Two cables leave a slide's motor mount through a notch in its rear wall. The gap has to be closed against dust, and a tug on the cables must not reach the wires inside. Sizes in mm, from the notch's floor.

- The notch is open at the top, about 14.6 wide at z 11.5, and its sides lean in by 2° toward the floor. The wall is 4.4 thick at the notch's floor and 4.2 at z 11.5.
- A plastic cover comes down on the wall at z 11.5 and closes the notch.
- The cables are 5 across, side by side, with centres 5.1 apart at z 5.
- A cable tie sits round both, just inside the wall.
- Inside, the loose cores come down from above, close to the wall.
- Oil mist and grease are possible; rooms up to 40 °C, and the motor is warm.
- 5,000 a year.

Rubber can close a drafted notch and two round cables at once, and nitrile stands oil and grease. It is pressed in a mould, with a side core for the cable hole.

The plug follows the notch's leaning sides and is 0.3 mm oversize at each side and at the top, so pressing the cover down seals it. The cable hole is two circles of 4.4 mm joined in the middle, which grip the 5 mm sheaths.

A flange on each face keeps it in the wall. They stand 4.6 mm apart, which leaves 0.2 to 0.4 mm of play. The inner one is 2 mm thick and 20 mm wide, well over the notch. When someone pulls the cables, the tie bears on this flange and the flange on the wall, so the cores feel nothing. The outer flange is 1.2 mm thick and covers the notch's two side edges; it ends level with the floor, where the plug itself seals. A step, 2 mm deep, in the top of the inner side gives the cores room to come down.

CAD program (build123d, mm):

```python
"""Grommet. It drops into the mount's rear notch, and the cover squeezes it there. Its origin lies on the notch's floor, under the motor's axis."""

import math
from build123d import *

SEAT_Z = 28.5  # where the cover comes down on the wall, from the slide's base
MOUNT_FRONT, MOUNT_REAR = 31, 33  # from the motor's axis
MOUNT_TOP = 34
DRAFT_IN = 2
STOCK = 0.5  # on cast and sawn faces that are milled
ROOT_R = 0.8
CHAMBER = (-24.5, 29, 27)  # front, rear and side walls at the rim, from the motor's axis
LEAD_NOTCH = (15, 17)  # width, floor
LEAD_Z = 22
SHEATH_D = 5
SHEATH_Y = 2.55
SQUEEZE, GROMMET_FLANGE = 0.3, 2  # the grommet's squeeze, and its flange inside the mount
UP = (Align.CENTER, Align.CENTER, Align.MIN)
DOWN = (Align.CENTER, Align.CENTER, Align.MAX)
SIDES = (1, -1)


def slope(angle):
    return math.tan(math.radians(angle))


MOUNT_L = MOUNT_FRONT + MOUNT_REAR
RIM_Z = MOUNT_TOP + STOCK
GROMMET_IN = CHAMBER[1] - (RIM_Z - LEAD_NOTCH[1]) * slope(DRAFT_IN)  # the mount's rear wall, at the notch's floor

tall = SEAT_Z - LEAD_NOTCH[1] + SQUEEZE
half = LEAD_NOTCH[0] / 2 - (RIM_Z - SEAT_Z) * slope(DRAFT_IN) + SQUEEZE
with BuildPart() as grommet:
    with BuildSketch(Plane.YZ.offset(GROMMET_IN)) as seat:
        Polygon((-half + tall * slope(DRAFT_IN), 0), (half - tall * slope(DRAFT_IN), 0), (half, tall), (-half, tall), align=None)
        fillet(seat.vertices().group_by(Axis.Y)[0], ROOT_R)
    extrude(amount=MOUNT_REAR - GROMMET_IN)
    with Locations((MOUNT_REAR + 0.6, 0, 0)):
        Box(1.2, LEAD_NOTCH[0] + 2, tall, align=UP)
    with Locations((GROMMET_IN - GROMMET_FLANGE / 2, 0, tall)):  # it takes the lead's pull to the wall
        Box(GROMMET_FLANGE, LEAD_NOTCH[0] + 5, tall, align=DOWN)
    with Locations((GROMMET_IN - GROMMET_FLANGE, 0, tall)):  # the wires come down over this step
        Box(GROMMET_FLANGE + 3, LEAD_NOTCH[0] - 2, 2, align=(Align.MIN, Align.CENTER, Align.MAX), mode=Mode.SUBTRACT)
    with BuildSketch(Plane.YZ):
        with Locations(*[(side * (SHEATH_Y - 0.1), LEAD_Z - LEAD_NOTCH[1]) for side in SIDES]):
            Circle(SHEATH_D / 2 - SQUEEZE)
        with Locations((0, LEAD_Z - LEAD_NOTCH[1])):
            Rectangle(2 * SHEATH_Y, 2)
    extrude(amount=MOUNT_L, mode=Mode.SUBTRACT)

result = grommet.part
```
